- The ground runner of a drone's landing gear.
- Middle: it passes through a sleeve 46 long with a 16.2 bore. An M3 bolt crosses the sleeve 15.5° off level, 17 from its middle.
- Ends: 24 mm rubber ball caps, bored 15.4 for a stretch fit. Over the caps the runner measures 470, and each bore ends 6.9 inside the cap's outer face.
- Worst landing: 118 N upward on each cap at once.
- It lands on stone, grass and concrete, in the wet.
- Mass counts: every gram is flown.
- 120 a year.

Drawn 7075-T6 tube, 16 × 0.5, fits the sleeve and stretches the caps by 0.6, so it needs no machining on its outside.

The load on a cap acts 223 from the middle and the sleeve's end supports the tube at 23, so the lever is 200. That gives 23.6 N m on a modulus of 91.5 mm³: 258 MPa, about half of yield. The wall is no thicker, for weight. Twice that load on one cap alone would bend it.

The length of 456 brings both ends to the floors of the cap bores. One 3.2 hole, 17 off the middle, takes the bolt that keeps the tube from sliding or turning. It runs nearly level, so it pierces the walls close to the neutral axis, where the bending stress is low.

Sawn, drilled in a jig, brushed at the cut edges and anodised.

The model, in build123d:

```python
"""Skid tube."""

from math import sqrt
from build123d import *

M3_CLEAR = 3.2
SKID_D = 16
SKID_BORE = 15
SKID_SPAN = 470
CAP_D = 24
CAP_DEPTH = 14
SKID_L = SKID_SPAN - CAP_D + 2 * (CAP_DEPTH - sqrt(CAP_D**2 - SKID_D**2) / 2)
TEE_BOLT_Y = 17

with BuildPart() as tube:
    Cylinder(SKID_D / 2, SKID_L)
    Hole(SKID_BORE / 2)
    with Locations((0, 0, TEE_BOLT_Y)):
        Cylinder(M3_CLEAR / 2, SKID_D, rotation=(0, 90, 0), mode=Mode.SUBTRACT)

result = tube.part
```
